Design the outer end of an aircraft's left wing, which adds at least 0.03 m² of lifting area and is the first thing to brush the grass. At the inboard face, the datum, it is glued to a wing section with a 199 mm chord, 12% thick and with 3% camber (NACA 3412). A 6 mm carbon spar enters there, 98 mm behind the leading edge and 6.9 mm above the chord line. It runs 141 mm outboard, swept back 7.4° and rising 3.3°. A 2 mm locating dowel, 20 mm long and half in each piece, lies parallel to it, 145 mm behind the leading edge and 3.8 mm above the chord line. The tip's share of the lift in a 6.4 g gust is about 11 N, acting some 105 mm out. It lives in strong sun. The machine takes pieces of up to 250 mm, and 60 are wanted each year.

At 240 mm long the tip uses most of the machine's height and gives about 0.037 m². It is printed in ASA, for the sun, standing on its inboard face, where a flange inside the skin widens the glue joint.

The leading edge sweeps back in a growing curve to a rounded end, so the tip slides over grass instead of catching in it. The section stays 12% thick for most of the length and thins only in the last 30 mm.

About 11 N at 105 mm bend the joint with 1.2 N m, which the spar carries. Its web and six-sided sleeve are four beads thick, 1.6 mm; the skin is a little over 0.8 mm, and two more webs of 0.8 mm support it. The dowel's boss grows out of one of these webs.

The inside is hollow to 13 mm from the end, to keep mass out of the wing's end, where it slows the aircraft's roll most. The cells close in a gable, which needs no support.

The part in FreeCAD (millimetres):

```python
"""Left wing tip. x runs outboard from the aircraft's centreline, y aft and z up; the inboard face lies at x = 675, with its leading edge at y = 20.7."""

import FreeCAD as App
import Part
from FreeCAD import Vector
import math

SKIN = 0.8  # two beads; the skin, and all webs but the spar's
LOADED_WALL = 1.6  # four beads; the spar's web and sleeve
GLUE_PLAY = 0.2  # on the diameter of a carbon tube or rod that is glued or pushed into its seat
EDGE = 1.0  # thickness of trailing edges
DOWEL_D, DOWEL_LONG, DOWEL_BOSS, LEAD_IN = 2, 20, 6, 0.3  # carbon dowels set the segments on each other before they are glued
WING_Z = 96
INCIDENCE = 1.5
CAMBER = 3
KINK_X = 535
TIP_X = 675
CAP_X = 884
CAP_ROOM = 903  # the tip is hollow up to 1 mm short of here
INNER_X = 386
MID_X = 517.5  # the next seam inboard
WING = [(535, 0, 215, 0, 12), (590, 3, 217, 4.3, 12), (650, 14, 219, 9, 12), (710, 32, 221, 13.7, 12), (770, 55, 223, 18.4, 12), (830, 81, 223.5, 23.8, 12),
        (884, 105, 222, 30, 12), (898, 116, 217, 32.4, 11.7), (907, 130, 205, 34.4, 11), (912.5, 144, 193, 35.8, 9.5), (915, 155, 183, 36.5, 5)]
SPAR_D = 6
TIP_SPAR = Vector(440, 88, 97), Vector(816, 137, 119)
OUTER_WEBS = [((510, 39), (910, 136)), ((510, 150), (910, 188))]
WING_DOWELS = [Vector(MID_X, 40, 104), Vector(TIP_X, 165.6, 106.4)]  # the second is this part's, on a web; with the spar it sets the tip's incidence


def fair(rows, at):
    """The row at that place, on curves that pass through the given rows and never overshoot them."""
    k = min(max(sum(row[0] <= at for row in rows) - 1, 0), len(rows) - 2)
    step = rows[k + 1][0] - rows[k][0]
    t, out = (at - rows[k][0]) / step, []
    for column in range(1, len(rows[0])):
        rates = [(b[column] - a[column]) / (b[0] - a[0]) for a, b in zip(rows, rows[1:])]
        slopes = [rates[0], *(2 * p * q / (p + q) if p * q > 0 else 0 for p, q in zip(rates, rates[1:])), rates[-1]]
        out.append((1 + 2 * t) * (1 - t) ** 2 * rows[k][column] + t * t * (3 - 2 * t) * rows[k + 1][column]
                   + step * t * (1 - t) * ((1 - t) * slopes[k] - t * slopes[k + 1]))
    return out


def steps(start, end, count):
    return [start + (end - start) * k / count for k in range(count + 1)]


def closing_steps(start, end, count):
    """Steps that grow shorter toward a rounded tip."""
    return [start + (end - start) * math.sin(a) / math.sin(1.35) for a in steps(0, 1.35, count)]


def tan(degrees):
    return math.tan(math.radians(degrees))


def polygon(points):
    return Part.Face(Part.makePolygon(points + points[:1]))


def hex_bar(start, end, flats, corner=Vector(0, 0, 1)):
    """Six-sided, with an edge toward corner."""
    way, radius = end - start, flats / math.sqrt(3)
    up = way.cross(corner).cross(way).normalize()
    side = way.cross(up).normalize()
    corners = [start + up * (radius * math.cos(a)) + side * (radius * math.sin(a)) for a in map(math.radians, range(0, 360, 60))]
    return polygon(corners).extrude(way)


def spindle(centre, way, profile, side=1):
    """A round solid about the line through centre, from points (along, radius). Its seam lies aft, or forward with side=-1."""
    across = Vector(-way.y, way.x, 0).normalize() * side
    outline = polygon([centre + way * along + across * radius for along, radius in profile])
    return outline.revolve(centre, way, 360)


def dowel_bore(centre, way):
    radius, deep = (DOWEL_D + GLUE_PLAY) / 2, DOWEL_LONG / 2 + 0.3
    return spindle(centre, way, [(-deep, 0), (-deep, radius), (-LEAD_IN, radius), (0, radius + LEAD_IN), (LEAD_IN, radius), (deep, radius), (deep, 0)])


def web(start, end, thickness=SKIN):
    """An upright wall between two x, y points."""
    a, b = Vector(*start, -50), Vector(*end, -50)
    side = (b - a).normalize().cross(Vector(0, 0, thickness / 2))
    return polygon([a + side, b + side, b - side, a - side]).extrude(Vector(0, 0, 250))


def depth(u, chord, thick):
    """Half the thickness of a NACA four-digit section at the share u of its chord."""
    full = thick / 100 * chord
    base = 5 * (0.2969 * math.sqrt(u) - 0.126 * u - 0.3516 * u**2 + 0.2843 * u**3 - 0.1036 * u**4)
    return full * base + EDGE / 2 * u


def mean_line(u):
    return CAMBER / 100 * ((0.8 * u - u * u) / 0.16 if u < 0.4 else (0.2 + 0.8 * u - u * u) / 0.36)


def spline(points):
    curve = Part.BSplineCurve()
    curve.interpolate(Points=points, Parameters=[float(k) for k in range(len(points))])
    return curve.toShape()


def wing_surface(x):
    lead, trail, rise, thick = fair(WING, max(x, KINK_X))
    chord = trail - lead
    return lambda u, side: (lead + u * chord, WING_Z + rise - (lead + u * chord) * tan(INCIDENCE) + chord * mean_line(u) + side * depth(u, chord, thick))


def wing_section(x, inset=0.0, gable=False):
    """The wing's outline at x. With inset: the room inside, whose nose may be a gable."""
    surface = wing_surface(x)

    def on_skin(angle, side):
        return Vector(x, *surface((1 - math.cos(angle)) / 2, side))

    def point(angle, side):
        here = on_skin(angle, side)
        if inset:
            along = (on_skin(angle + 0.001, side) - on_skin(angle - 0.001, side)).normalize()
            here = here + Vector(0, along.z, -along.y) * (inset * side)
        return here

    if not inset:
        angles = steps(0, math.pi, 16)
        points = [point(a, 1) for a in reversed(angles)] + [point(a, -1) for a in angles[1:]]
        return Part.Wire([spline(points), Part.makeLine(points[-1], points[0])])
    last = next(a for a in steps(3.1, 1, 420) if point(a, 1).z - point(a, -1).z > 0.8)
    upper, lower = ([point(a, side) for a in steps(0.42 if gable else 0.24, last, 12)] for side in (1, -1))
    apex = (upper[0] + lower[0]) * 0.5 - Vector(0, (0.6 if gable else 0.22) * (upper[0].z - lower[0].z), 0)
    return Part.Wire([Part.makeLine(apex, upper[0]), spline(upper), Part.makeLine(upper[-1], lower[-1]),
                      spline(lower[::-1]), Part.makeLine(lower[0], apex)])


def loft(sections):
    return Part.makeLoft(sections, True, False, False, 8)


TIP_WAY = (TIP_SPAR[1] - TIP_SPAR[0]).normalize()


def tip_spar(x):
    start, end = TIP_SPAR
    return start + (end - start) * ((x - start.x) / (end.x - start.x))


def tip_spar_bore(wall=0.0):
    return hex_bar(tip_spar(INNER_X - 5), tip_spar(TIP_SPAR[1].x + (3 if wall else 1)), SPAR_D + GLUE_PLAY + 2 * wall)


def tip_spar_web():
    start, end = tip_spar(INNER_X - 4), tip_spar(CAP_ROOM + 5)
    return web((start.x, start.y), (end.x, end.y), LOADED_WALL).fuse(tip_spar_bore(LOADED_WALL))


def dowel_boss(centre, side):
    """Round a wing dowel; it grows from a web, and runs out into one."""
    reach, radius = DOWEL_LONG / 2 + 1.5, DOWEL_BOSS / 2
    return spindle(centre, TIP_WAY, [(-reach - 4, 0), (-reach - 4, 0.2), (-reach, radius), (reach, radius), (reach + 4, 0.2), (reach + 4, 0)], side)


def outer_webs():
    return [*(web(a, b) for a, b in OUTER_WEBS), tip_spar_web()]


def floor_ring(x):
    """A glue flange round the end that stands on the bed."""
    opening = Part.Face(wing_section(x, 3.2, gable=True)).translated(Vector(-3, 0, 0)).extrude(Vector(6, 0, 0))
    return Part.makeBox(2.9, 300, 200, Vector(x - 2, 0, 0)).cut(opening)


def make_left_wing_tip():
    stations = steps(TIP_X, CAP_X, 4)

    room = loft([wing_section(x, SKIN + 0.06) for x in [TIP_X - 1, *stations[1:]]])
    room = room.fuse(loft([wing_section(x, SKIN + 0.06 + 0.02 * (x - CAP_X)) for x in steps(CAP_X, CAP_ROOM, 3)]))
    room = room.cut(outer_webs())
    room = room.cut(floor_ring(TIP_X))
    dowel = WING_DOWELS[1]
    # the boss's seam is kept on the far side of the web from each cell
    cells = [cell.cut(dowel_boss(dowel, 1 if cell.CenterOfMass.y < dowel.y else -1)) for cell in room.Solids]
    ridge = wing_surface(CAP_ROOM)(0.35, 0)[1]  # the cells close in a gable
    gable = [(-20, 22), (-1, 1), (-1, -1), (-20, -22), (9, -22), (9, 22)]
    gable = polygon([Vector(CAP_ROOM + x, 0, ridge + z) for x, z in gable]).extrude(Vector(0, 300, 0))
    cells = [solid for cell in cells for solid in cell.cut(gable).Solids]

    tip = loft([wing_section(x) for x in stations])
    tip = tip.fuse(loft([wing_section(x) for x in closing_steps(CAP_X, WING[-1][0], 8)]))
    tip = tip.cut(cells)
    return tip.cut([tip_spar_bore(), dowel_bore(dowel, TIP_WAY)])


result = make_left_wing_tip()
Part.show(result)
```
